- Top of a pipetting machine's base: carries the column and keeps spills from the drive below. 150 a year.
- Datum: head's axis; y backwards, z from this part's underside; mm.
- Housing rim, under foam tape that seals it to this part: x ±130, back y 232. Its 45° front slope, carried on, passes y -66 at z 1.
- Pillars (M5): x ±115, y -47 and 217; 150 N each.
- Saddle, flat underneath: x ±102, y -56 to 152; M5 screws from it at x ±92, y -47.
- Column on top: M5 screws from the saddle at x ±61, y 82 and 122, and x ±25, y 142; 6 mm dowels at x ±44, y 142. Cables enter it behind y 160; a glued rubber collar, 4 mm wide and 5 mm high, keeps spills from their opening. M4 screws from above hold the cleat of the column's cover at x ±18, y 222.5, and the frame's earth ring at x -60, y 172.
- Deck drive rises through x ±65, y ±43.5.
- The deck slides along x; its edges drip at y ±51. Rails (y ±17) reach down to z 6, rack screws (y 47) to z 7, a flag (y -35) to z 7.5, and the deck's ends to z 11.

This plate is a floor for the column and a gutter for the deck. I mill it from 10 mm aluminium plate and anodise it. The anodised layer insulates, so I have the earth's M4 thread, a spot 12 mm across round it on top, and the saddle's M5 threads, which pass the earth on, masked first. Otherwise the frame has no sure earth.

- A trough 7.5 mm deep runs across the full width from y -38 to 55. Rails, rack screws and flag pass through it, and spills leave at both sides.
- The drive comes up through a 142 x 89 mm opening with a kerb, 2.5 mm thick and 3 mm high. The kerb ends 0.5 mm below the rails. Its outside is at y ±47; there the trough reaches y ±55, and the deck drips into it.
- Only 2.5 mm remains under the trough, but the saddle backs it out to x ±102.
- The column's dowels pass through 6.1 mm holes, because saddle and column locate each other directly.
- A 96 x 45 mm opening inside the column takes the cables.
- The front edge has a 9 mm bevel that carries on the housing's slope. The pillar screws are countersunk, so the top wipes clean.
- The saddle's two M5 threads run out through the top at x ±92, y -47, beside the wide part of the trough and 4 mm from where the deck's front edge drips. Left open, they catch spills, which can creep down them. So once the saddle's screws are tight, and before the deck goes on, the 2 mm above their ends is filled with neutral-curing silicone. It is wiped flush, because the deck's ends pass only 1 mm above.

The model, in build123d, with the masking and the silicone filling as comments:

```python
"""Base plate."""

from build123d import *

UP = (0, 0, 1)


def grid(xs, ys):
    return [(x, y) for y in ys for x in xs]


def row(count, pitch, middle=0):
    return [middle + (k - (count - 1) / 2) * pitch for k in range(count)]


CLEAR = {2.5: 2.9, 3: 3.4, 4: 4.5, 5: 5.5}
COUNTERSINK = {2.5: 5.7, 3: 6.8, 5: 11.3}
TAPPED = {2.5: 8, 3: 10, 4: 12, 5: 17}  # depth of blind holes
STOP_D = 6
SHEET = 1.5
BASE_W = 260
BASE_FRONT = -102
BASE_BACK = 232
KNEE_Z = 50
BASE_Z = 85
BASE_T = 10
BEVEL = 9
TABLE_Z = BASE_Z + BASE_T
TABLE_FRONT = BASE_FRONT + TABLE_Z - BEVEL - KNEE_Z  # the base plate's bevel carries the cover's slope on
PILLARS = grid(row(2, 230), (-47, 217))
SADDLE_BOLTS = grid(row(2, 184), [-47])
FRAME_EARTH = (-60, 172)
CABLE_WINDOW = (96, 45)
CABLE_WINDOW_Y = 182.5
WINDOW_R = 7
DECK_SENSOR_Y = -35
DRIVE_WINDOW, KERB_W, KERB_H, MOAT_W, TROUGH_FLOOR = (142, 89), 2.5, 3, 8, 2.5  # the deck drips outside the kerb, and the trough drains at both sides
KERB = [size + 2 * KERB_W for size in DRIVE_WINDOW]
TROUGH_YS = (DECK_SENSOR_Y - 3, KERB[1] / 2 + MOAT_W)
COLUMN_BACK = 230
INSIDE_BACK = COLUMN_BACK - SHEET
PLATE_T = 10
UPRIGHT_T = 12
UPRIGHT_W = 112
UPRIGHT_Y = 136
RIB_END_YS, UPRIGHT_END_XS, RIB_XS = (82, 122), row(2, 50), row(2, UPRIGHT_W + PLATE_T)
FRAME_BOLTS = grid(RIB_XS, RIB_END_YS) + grid(UPRIGHT_END_XS, [UPRIGHT_Y + UPRIGHT_T / 2])
COLUMN_DOWELS = grid(row(2, 88), [UPRIGHT_Y + UPRIGHT_T / 2])
CLEAT = 12
CLEAT_BOLTS = grid(row(2, 36), [INSIDE_BACK - CLEAT / 2])


def rect(xs, ys, r=0, mode=Mode.ADD):
    """A rectangle between two x and two y."""
    with Locations((sum(xs) / 2, sum(ys) / 2)):
        size = xs[1] - xs[0], ys[1] - ys[0]
        return RectangleRounded(*size, r, mode=mode) if r else Rectangle(*size, mode=mode)


def slab(xs, ys, zs, r=0, mode=Mode.ADD):
    """That rectangle, extruded between two heights."""
    with BuildSketch(Plane.XY.offset(zs[0])) as outline:
        rect(xs, ys, r)
    extrude(outline.sketch, zs[1] - zs[0], dir=UP, mode=mode)


def pocket(xs, ys, zs, r=0):
    slab(xs, ys, zs, r, Mode.SUBTRACT)


def about(size, middle=0):
    return row(2, size, middle)


def facing(point, out):
    return Plane(point, z_dir=out).location


def drill(points, z, d, depth=None, out=UP):
    """Holes from a face that looks toward out; without a depth they are blind threads."""
    with Locations(*[facing((x, y, z), out) for x, y in points]):
        Cylinder(d / 2, depth or TAPPED[d], align=(Align.CENTER, Align.CENTER, Align.MAX), mode=Mode.SUBTRACT)


def countersink(points, z, m, out=UP):
    with Locations(*[facing((x, y, z), out) for x, y in points]):
        CounterSinkHole(CLEAR[m] / 2, COUNTERSINK[m] / 2, counter_sink_angle=90)


with BuildPart() as plate:
    slab(about(BASE_W), (TABLE_FRONT, BASE_BACK), (0, BASE_T))
    chamfer(plate.edges().group_by(Axis.Z)[-1].sort_by(Axis.Y)[0], BEVEL)
    pocket(about(BASE_W), TROUGH_YS, (TROUGH_FLOOR, BASE_T))  # way for rails, rack and vane
    pocket(about(KERB[0] + 2 * MOAT_W), (-TROUGH_YS[1], 0), (TROUGH_FLOOR, BASE_T), 2 * WINDOW_R)
    slab(*map(about, KERB), (TROUGH_FLOOR, TROUGH_FLOOR + KERB_H), WINDOW_R + KERB_W)
    pocket(*map(about, DRIVE_WINDOW), (0, BASE_T), WINDOW_R)  # carriages and pinion
    pocket(*map(about, CABLE_WINDOW, (0, CABLE_WINDOW_Y)), (0, BASE_T), WINDOW_R)
    countersink(PILLARS, BASE_T, 5)
    drill(FRAME_BOLTS, BASE_T, CLEAR[5], BASE_T)
    drill(COLUMN_DOWELS, BASE_T, STOP_D + 0.1, BASE_T)
    drill(SADDLE_BOLTS, BASE_T, 5, BASE_T)  # masked from anodising; silicone fills them above the screws
    drill([*CLEAT_BOLTS, FRAME_EARTH], BASE_T, 4, BASE_T)  # the earth's thread, and 12 mm across round it on top, are masked too

result = plate.part
```
